Between a 17 mm gearmotor and the bracket of a small cam drive goes an adapter that keeps the two in line; each stage has two such drives, so 240 are needed a year. From the gearhead's face, on the shaft axis: its pilot is 7 mm across and 1.5 mm long, with two M2 threads, 3.2 mm deep, at 5.46 mm either side of the axis. The bracket begins at 4.5 mm with a 17 mm bore, 1.7 mm deep, is 20 mm wide, and has two M3 threads 11.5 mm off the axis, on the line of the M2 threads, and 4.5 mm to each side. A 10 mm hub turns on the shaft from 5 mm onward. Peak torque is 0.3 N m, in clean room air.

Two centring fits have to be true to each other here, so the pilot bore and the spigot are milled in one set-up. The material is 6061-T6, anodised.

A 7 mm bore takes the gearhead's pilot; a 16.96 mm spigot, 1.5 mm long, enters the bracket. Inside the spigot a 15 mm recess goes down to a 2.5 mm web. An M2 × 5 screw then has 2.5 mm of thread in the gearhead, and its 2 mm head ends 0.5 mm below the turning hub.

The plate is 4.5 mm thick and extends to 16.5 mm on one side of the axis, as an ear for the two M3 screws. They sit 12.3 mm from the axis, outside the 17 mm motor, and share the peak torque at 0.3 N m / 12.3 mm / 2 = 12 N each.

The model, in build123d:

```python
"""Motor plate."""

from collections import namedtuple
from build123d import *

UP = (0, 0, 1)
DOWN = (0, 0, -1)
PITCH = {1.6: 0.35, 2: 0.4, 2.5: 0.45, 3: 0.5, 4: 0.7}  # ISO metric coarse
CLEAR = {1.6: 1.8, 2: 2.4, 2.5: 2.9, 3: 3.4, 4: 4.5}  # ISO 273 medium
LEAD_IN = 0.3
SLIP = 0.04  # taken off a spigot that slips into its seat
Holes = namedtuple("Holes", "kind d depth along spots through seat", defaults=(True, None))
PILOT_D = 7
GEAR_SCREWS = [(0, s * 10.92 / 2) for s in (-1, 1)]
DRIVE_W = 20
DRIVE_FRONT = -10
EAR_BACK = 16.5
EAR_BEVEL = 5
MOTOR_PLATE_T, MOTOR_WEB = 4.5, 2.5
SPIGOT_D, SPIGOT_L, RECESS_D = 17, 1.5, 15
PLATE_SCREWS = [(s * 4.5, 11.5) for s in (-1, 1)]


def on_z(z, spots):
    return [(x, y, z) for x, y in spots]


MOTOR_PLATE_HOLES = [
    Holes("ream", PILOT_D, MOTOR_WEB, DOWN, [(0, 0, MOTOR_WEB)]),
    Holes("drill", 2.2, MOTOR_WEB, DOWN, on_z(MOTOR_WEB, GEAR_SCREWS)),
    Holes("drill", CLEAR[3], MOTOR_PLATE_T, DOWN, on_z(MOTOR_PLATE_T, PLATE_SCREWS)),
]


def outline(plane, corners):
    """A closed sketch through corners (x, y) or (x, y, radius)."""
    with BuildSketch(plane, mode=Mode.PRIVATE) as sketch:
        with BuildLine():
            Polyline([c[:2] for c in corners], close=True)
        make_face()
        for corner in corners:
            if len(corner) > 2:
                fillet(sketch.vertices().sort_by_distance((*corner[:2], 0))[0], corner[2])
    return sketch.sketch


def barrel(d, length, at=(0, 0, 0), along=UP, mode=Mode.ADD):
    with Locations(Plane(at, z_dir=along)):
        Cylinder(d / 2, length, align=(Align.CENTER, Align.CENTER, Align.MIN), mode=mode)


def countersink(d, small, at, along):
    with Locations(Plane(at, z_dir=along)):
        Cone(d / 2, small / 2, (d - small) / 2, align=(Align.CENTER, Align.CENTER, Align.MIN), mode=Mode.SUBTRACT)


def turned(profile, mode=Mode.ADD):
    """Revolves a profile of (diameter, z) about z."""
    revolve(outline(Plane.XZ, [(d / 2, *rest) for d, *rest in profile]), Axis.Z, mode=mode)


def drill(rows):
    for row in rows:
        for at in row.spots:
            barrel(row.d, row.depth, at, row.along, Mode.SUBTRACT)
            if row.kind == "tap" and not row.through:
                barrel(row.d - PITCH[row.d], row.depth + 2 * PITCH[row.d], at, row.along, Mode.SUBTRACT)
            if row.kind == "ream":
                countersink(row.d + 2 * LEAD_IN, row.d, at, row.along)
                if not row.through:
                    barrel(round(row.d - 0.2, 1), row.depth + 0.6, at, row.along, Mode.SUBTRACT)
            if row.seat and row.seat[1]:
                barrel(*row.seat, at, row.along, Mode.SUBTRACT)
            elif row.seat:
                countersink(row.seat[0], row.d, at, row.along)


def drive_section(front, back, bevel):
    half = DRIVE_W / 2
    return [(-half, front), (half, front), (half, back - bevel, 2), (half - bevel, back, 2), (bevel - half, back, 2), (-half, back - bevel, 2)]


top, spigot = MOTOR_PLATE_T + SPIGOT_L, SPIGOT_D - SLIP
with BuildPart() as part:
    extrude(outline(Plane.XY, drive_section(DRIVE_FRONT, EAR_BACK, EAR_BEVEL)), MOTOR_PLATE_T, UP)
    turned([(0, MOTOR_PLATE_T), (spigot, MOTOR_PLATE_T), (spigot, top - LEAD_IN), (spigot - 2 * LEAD_IN, top), (0, top)])
    barrel(RECESS_D, top, (0, 0, MOTOR_WEB), mode=Mode.SUBTRACT)
    drill(MOTOR_PLATE_HOLES)
    countersink(PILOT_D + 2 * LEAD_IN, PILOT_D, (0, 0, 0), UP)

result = part.part
```
